- Bolted to a display's back, it hangs the display on a wall carriage; two people lift it on without seeing behind it.
- Datum: the hanger's front plane (depth 0, positive toward the wall), its centre line and mid-height.
- Display: four M8 threads on a 300 mm square.
- Hanger: two uprights, 20 mm deep, outer flanks 420 mm apart, with M5 threads in them at heights ±140, depth 10. A cross tube of the same depth fills the 340 mm between the uprights; its top is at height 215.
- Behind the hanger, fixed surfaces begin at depth 51; keep 25 mm from them.
- Load: 25 kg. A visitor's push on an upper corner puts up to 430 N toward the wall, or 230 N away from it, on one M8 thread.
- It must hang safely before any screw is in.
- Indoors; 200 a year.

Lifting blind calls for a shape that finds its own place. Side skirts, 19 mm deep and flared at the mouth, slide over the uprights. A 320 mm wide lip then drops over the cross tube and reaches 12 mm down behind it, so the display hangs safely before the screws go in.

The skirts stand 424 mm apart inside, which gives 4 mm of play for a welded hanger. The left skirt is clamped with M5 screws; the right one has wider slots for shoulder screws and floats, so tightening doesn't bend it.

The flares end at depth 25 and the hook at 23.5, which leaves 26 mm to the fixed surfaces.

2 mm DC01 folds well. With 245 N at the tube's rear edge, the lip sees 245 × 20/213 = 23 MPa; corner pushes round the M8 holes are to be tested. It is laser cut, folded and powder coated. A 250 mm window saves weight.

The part in CadQuery (millimetres):

```python
"""Mounting plate. Its flared skirts find the uprights, and its upper lip hooks behind the cross tube, so that the display hangs safely before the lock screws go in.

Z = 0 is the hanger's front plane and Y points up; Z points away from the wall, so depths toward the wall are negative here."""

import cadquery as cq

LIGHT_T = 2
HANGER_X = 190
HANGER_TUBE = (40, 20)
CROSS_YS = (-185, 195)
LOCK_Y = 140
MOUNT_H = 340
MOUNT_WINDOW = 250
MOUNT_LIP_W = 320
MOUNT_HOOK, HOOK_PLAY, MOUNT_SKIRT, MOUNT_FLARE, LOCK_SLOT = 14, 1.5, 19, 6, 10
MOUNT_X, MOUNT_PLAY = HANGER_X + HANGER_TUBE[0] / 2, 4                 # the left skirt is clamped, the right one floats on shoulder screws
SHOULDER_D = 6
VESA = 300
MOUNTS = [(x, y) for x in (-VESA / 2, VESA / 2) for y in (-VESA / 2, VESA / 2)]
CLEAR = {2.9: 3.2, 3: 3.4, 3.5: 4, 4: 4.5, 4.2: 5.2, 4.8: 5.2, 5: 5.5, 6: 6.6, 8: 9}    # clearance holes


def folded(t, *path):
    """Section of sheet t thick, lying left of the path, with an inner radius of t at each corner."""
    points = [cq.Vector(*p) for p in path]
    ways = [(b - a).normalized() for a, b in zip(points, points[1:])]
    lefts = [cq.Vector(-w.y, w.x) for w in ways]
    far = [p + (a + b) * (t / (1 + a.dot(b))) for p, a, b in zip(points, lefts[:1] + lefts, lefts + lefts[-1:])]
    section = cq.Sketch().polygon([*points, *far[::-1], points[0]])
    for p, q, a, b in zip(points[1:], far[1:], ways, ways[1:]):
        outer, inner = (p, q) if a.cross(b).z > 0 else (q, p)
        section = section.vertices(cq.selectors.NearestToPointSelector(outer.toTuple())).fillet(2 * t).reset()
        section = section.vertices(cq.selectors.NearestToPointSelector(inner.toTuple())).fillet(t).reset()
    return section


def slots(length, width, spots, x, depth):
    """Cutter for slots square to the YZ plane at x, reaching depth to both sides of it."""
    return cq.Workplane("YZ", origin=(x, 0, 0)).pushPoints(spots).slot2D(length, width).extrude(depth, both=True)


left, right, mouth = -MOUNT_X, MOUNT_X + MOUNT_PLAY, -MOUNT_SKIRT - MOUNT_FLARE
lip, rear = CROSS_YS[1] + HANGER_TUBE[0] / 2 + LIGHT_T, -HANGER_TUBE[1] - HOOK_PLAY - LIGHT_T
skirts = folded(LIGHT_T, (left - MOUNT_FLARE, mouth), (left, -MOUNT_SKIRT), (left, 0), (right, 0), (right, -MOUNT_SKIRT), (right + MOUNT_FLARE, mouth))
hook = folded(LIGHT_T, (lip - MOUNT_HOOK, rear), (lip, rear), (lip, LIGHT_T), (0, LIGHT_T))
locks = [(s * LOCK_Y, -HANGER_TUBE[1] / 2) for s in (-1, 1)]
window = cq.Workplane("XY").rect(MOUNT_WINDOW, MOUNT_WINDOW).extrude(LIGHT_T).edges("|Z").fillet(20)

plate = (
    cq.Workplane("XZ").placeSketch(skirts).extrude(MOUNT_H / 2, both=True)
    .union(cq.Workplane("YZ").placeSketch(hook).extrude(MOUNT_LIP_W / 2, both=True))
    .cut(window)
    .cut(cq.Workplane("XY").pushPoints(MOUNTS).circle(CLEAR[8] / 2).extrude(LIGHT_T))
    .cut(slots(LOCK_SLOT, CLEAR[5], locks, left, 2 * LIGHT_T))
    .cut(slots(LOCK_SLOT, SHOULDER_D + 0.4, locks, right, 2 * LIGHT_T))
)

result = plate
```
